A tilt drive is hollow. Its end stops and limit switches sit behind it, while the part that tilts is in front. A shaft through the middle has to carry the angle to a cam at the back. Distances are from the front seat.

- Front seat, on a trunnion: 16 mm bore, 3 mm deep; four M4 threads on 34 mm; two 4 mm dowels on the same circle, a quarter turn apart, each midway between two threads.
- Room: 44 mm bore at the front, then 58 mm. From 57 to 69.5 mm a fixed cap leaves only 26 mm.
- Cam: hub 25 mm, face at 62.5 mm, with a slot 10 mm wide whose middle is 1 mm off the axis, 6 mm deep. The slot is offset straight toward one dowel and runs parallel to the line from the axis to the other, which, seen from the front, is a quarter turn anticlockwise from the first. One M5 screw from behind.
- The cam is fitted last, and must go on in one position only.
- When the cam hits a stop, the shaft takes a blow of 62 N m. It comes from one side: 850 N on the cam, 73 mm off the axis and 63.5 mm behind the seat, so it bends the shaft too.
- 50 a year.

The cap's 26 mm hole sets the shank: 25 mm, solid, with 0.5 mm of gap all round. At 62 N m its shear stress is 16 × 62 000 / (π × 25³) = 20 MPa. The side push acts 57.5 mm behind the flange and bends the shank with 850 × 57.5 = 48 900 N mm, which adds 32 × 48 900 / (π × 25³) = 32 MPa. Together they make √(32² + 3 × 20²) = 47 MPa, about a tenth of the yield of 7075-T6, and the shank bends only some 0.04 mm into its gap.

The front flange is 43 mm across and 6 mm thick. It fits the 44 mm bore with room for four M4 heads round the shank. A 15.95 mm spigot centres it, and two dowels keep the angle, so the cam's timing doesn't rest on screw friction.

At the back a tongue 9.95 mm wide enters the cam's slot. It sits off centre like the slot, so the cam can't go on half a turn wrong. The tongue stops 0.2 mm short of the slot's floor, and the hub seats on the shoulders beside it.

The tongue, drilled for the M5 screw, is the weakest section. That is why the shaft is 7075, turned from bar; flange holes and tongue are cut afterwards. A blow test should confirm it.

CAD program (FreeCAD, mm):

```python
"""Cam shaft. Leads from the drive trunnion through the hollow drive to the limit cam.

+z points to the front; the front seat is at z = -0.5.
"""

import math

import FreeCAD as App
import Part
from FreeCAD import Vector

PITCH = {2: 0.4, 2.5: 0.45, 3: 0.5, 4: 0.7, 5: 0.8, 8: 1}  # by thread size; M8 is the fine thread
CLEAR = {2.5: 2.9, 3: 3.4, 4: 4.5, 5: 5.5}
HEAD_ROOM = 0.2  # the tongue stops this far short of the slot's floor
SLIP = 0.05
EDGE, LEAD = 0.3, 0.5  # broken edge, lead-in
DOWEL_LOOSE = 4.03
SHAFT_FACE = 2.5
PILOT_L = 3
CAM_SHAFT_D, CAM_FLANGE_D, CAM_FLANGE_T, CAM_PCD, CAM_SPIGOT_D, TONGUE = 25, 43, 6, 34, 16, (-4, 6)  # the tongue is off centre, and fits one way
HUB_TOP = -63
HUB_FLOOR = -69
CAM_SEAT = SHAFT_FACE - PILOT_L


def polar(r, angle):
    return r * math.cos(math.radians(angle)), r * math.sin(math.radians(angle))


def circle_of(pcd, count, start=0):
    return [polar(pcd / 2, start + k * 360 / count) for k in range(count)]


def on_face(points, z, down=False):
    """Places on a face at height z that looks up, or down, each with the direction into the material."""
    return [(Vector(x, y, z), Vector(0, 0, 1 if down else -1)) for x, y in points]


CAM_SCREWS = circle_of(CAM_PCD, 4, 45)
CAM_DOWELS = [polar(CAM_PCD / 2, angle) for angle in (90, 180)]
TAP_TONGUE = (5, 12)


def tapped(shape, places, d, depth):
    """Threaded holes; the tap drill goes two pitches deeper."""
    shape = drilled(shape, places, d, depth)
    return drilled(shape, places, d - PITCH[d], depth + 2 * PITCH[d])


def drilled(shape, places, d, depth):
    for point, direction in places:
        shape = shape.cut(Part.makeCylinder(d / 2, depth, point, direction))
    return shape


def section(*corners):
    """Half section of a turned piece from corners (diameter, z) or (diameter, z, chamfer), as points on the XZ plane."""
    points, spots = [], [Vector(c[0] / 2, 0, c[1]) for c in corners]
    for k, corner in enumerate(corners):
        if len(corner) > 2:
            for s in (-1, 1):
                way = spots[(k + s) % len(spots)] - spots[k]
                points.append(spots[k] + way * (corner[2] / way.Length))
        else:
            points.append(spots[k])
    return points


def turned(points):
    half = Part.Face(Part.makePolygon(points + [points[0]]))
    return half.revolve(Vector(0, 0, 0), Vector(0, 0, 1), 360)


CAM_SHAFT_TOP, CAM_SHAFT_END = CAM_SEAT + PILOT_L - LEAD, HUB_FLOOR + HEAD_ROOM
CAM_SHAFT_SECTION = section(
    (0, CAM_SHAFT_TOP), (CAM_SPIGOT_D - SLIP, CAM_SHAFT_TOP, LEAD), (CAM_SPIGOT_D - SLIP, CAM_SEAT), (CAM_FLANGE_D, CAM_SEAT, EDGE),
    (CAM_FLANGE_D, CAM_SEAT - CAM_FLANGE_T, LEAD), (CAM_SHAFT_D, CAM_SEAT - CAM_FLANGE_T), (CAM_SHAFT_D, CAM_SHAFT_END, LEAD), (0, CAM_SHAFT_END))

shaft = turned(CAM_SHAFT_SECTION)
shaft = drilled(shaft, on_face(CAM_SCREWS, CAM_SEAT), CLEAR[4], CAM_FLANGE_T)
shaft = drilled(shaft, on_face(CAM_DOWELS, CAM_SEAT), DOWEL_LOOSE, CAM_FLANGE_T)

# The flats on both sides of the tongue
for y in (TONGUE[0] + SLIP / 2 - CAM_FLANGE_D, TONGUE[1] - SLIP / 2):
    shaft = shaft.cut(Part.makeBox(CAM_FLANGE_D, CAM_FLANGE_D, HUB_TOP - CAM_SHAFT_END, Vector(-CAM_FLANGE_D / 2, y, CAM_SHAFT_END)))

shaft = tapped(shaft, on_face([(0, 0)], CAM_SHAFT_END, down=True), *TAP_TONGUE)

result = shaft.removeSplitter()
Part.show(result)
```
